Two of a training quadcopter's four rotors turn anticlockwise, seen from above. This is their propeller.

- It sits on a flat washer of 11 mm diameter, on an M5 stud, and an 11 mm nut presses on it from above with 500 N. The stud suits hubs 6 to 7.5 mm thick.
- A guard's rim has an inner radius of 83 mm, measured from the stud's axis.
- The motor turns at 11,500 rpm at full throttle and may give at most 0.08 N m, for a minute.
- Thrust should reach 4 N at that speed.
- Students must see which way it turns, as the craft also has clockwise ones.
- It will strike walls and grass, in dry weather from 0 to 35 °C.
- 4,000 a year.

A twisted blade at 4,000 a year pays for its mould. PA6-GF30 is stiff enough to hold its pitch and tough enough for knocks.

Three blades of 152 mm diameter clear the guard's rim by 7 mm. With 114 mm pitch I estimate 4.3 N at about 0.06 N m, to be tested. Inside about 36 mm radius the blade angle is held at 27°; true pitch would make the root taller than the hub.

At 11,500 rpm a 1.6 g blade pulls with about 84 N on 18 mm² near the root, or 5 MPa, and lift adds roughly 12 MPa. The blades thin from 2.4 to 0.9 mm, and their edges are 0.6 mm blunt so that the mould fills.

The hub is 12 mm across and 7.5 mm high. It drafts 1° both ways from the blades' level, where the mould parts. Its bore is reamed to 5.1 mm in a jig, to run true. Three sunk arrows on top show the direction during fitting; the nut then covers them.

CAD program (CadQuery, mm):

```python
"""Propeller CCW."""

import math
import cadquery as cq

EDGE = 0.3  # chamfer at the bore's lower mouth
BLADES, PROP_PITCH, BLADE_STEEPEST = 3, 114, 27
PROP_HUB_D, PROP_HUB_H, PROP_DRAFT = 12, 7.5, 1
PROP_BORE = 5.1  # propeller face: reamed for an M5 stud
ARROW_L, ARROW_W, ARROW_DEPTH, ARROW_AT = 3, 1.6, 0.3, 4.2  # sunk in the hub's top, it points the way of turning
BLADE_Z, BLADE_LAND = 4.2, 0.6  # the blade's middle above the hub's foot; its blunt edges
BLADE_ROWS = (  # radius, leading edge, trailing edge, thickness
    (3, 4, -4, 2.4), (10, 5.3, -5.3, 2.3), (18, 6.5, -6.6, 2.1), (27, 7.3, -7.4, 1.9), (38, 7.6, -7.8, 1.7), (48, 7.3, -7.7, 1.5),
    (57, 6.4, -7.1, 1.35), (65, 5.1, -6.2, 1.2), (71, 3.4, -5.2, 1.1), (74.5, 1.4, -4.4, 1), (76, -1, -3.6, 0.9))
AEROFOIL = ((0.1, 0.65), (0.33, 1), (0.65, 0.72))  # the back's rise along the chord, from the leading edge


def blade_height(radius, y):
    """The height of the middle of the blade's edges, on a helix of the propeller's pitch."""
    return BLADE_Z + y * min(PROP_PITCH / (2 * math.pi * radius), math.tan(math.radians(BLADE_STEEPEST)))


def blade(hand):
    """One blade along x: flat-bottomed aerofoils. hand is 1 for anticlockwise, -1 for clockwise."""
    sections = []
    for radius, lead, trail, thick in BLADE_ROWS:
        def at(share, rise):
            y = lead + (trail - lead) * share
            return hand * y, blade_height(radius, y) - BLADE_LAND / 2 + rise

        back = [at(0, BLADE_LAND), *(at(s, BLADE_LAND + f * (thick - BLADE_LAND)) for s, f in AEROFOIL), at(1, BLADE_LAND)]
        section = (
            cq.Workplane("YZ", origin=(radius, 0, 0))
            .spline(back)
            .lineTo(*at(1, 0))
            .lineTo(*at(0, 0))
            .close()
        )
        sections.append(section.val())
    return cq.Workplane(obj=cq.Solid.makeLoft(sections))


one, r, draft = blade(1), PROP_HUB_D / 2, math.tan(math.radians(PROP_DRAFT))
propeller = (
    cq.Workplane("XZ")
    .polyline([(0, 0), (r - draft * BLADE_Z, 0), (r, BLADE_Z), (r - draft * (PROP_HUB_H - BLADE_Z), PROP_HUB_H), (0, PROP_HUB_H)])
    .close()
    .revolve(360, (0, 0, 0), (0, 1, 0))
    .faces(">Z").workplane().hole(PROP_BORE)
    .faces("<Z").edges(cq.selectors.RadiusNthSelector(0)).chamfer(EDGE)
)
arrow = (
    cq.Workplane("XY", origin=(0, 0, PROP_HUB_H))
    .polyline([(ARROW_AT - ARROW_W / 2, -ARROW_L / 2), (ARROW_AT + ARROW_W / 2, -ARROW_L / 2), (ARROW_AT, ARROW_L / 2)])
    .close()
    .extrude(-ARROW_DEPTH)
)
for i in range(BLADES):
    turn = i * 360 / BLADES
    propeller = propeller.union(one.rotate((0, 0, 0), (0, 0, 1), turn))
    propeller = propeller.cut(arrow.rotate((0, 0, 0), (0, 0, 1), turn + 180 / BLADES))

result = propeller
```
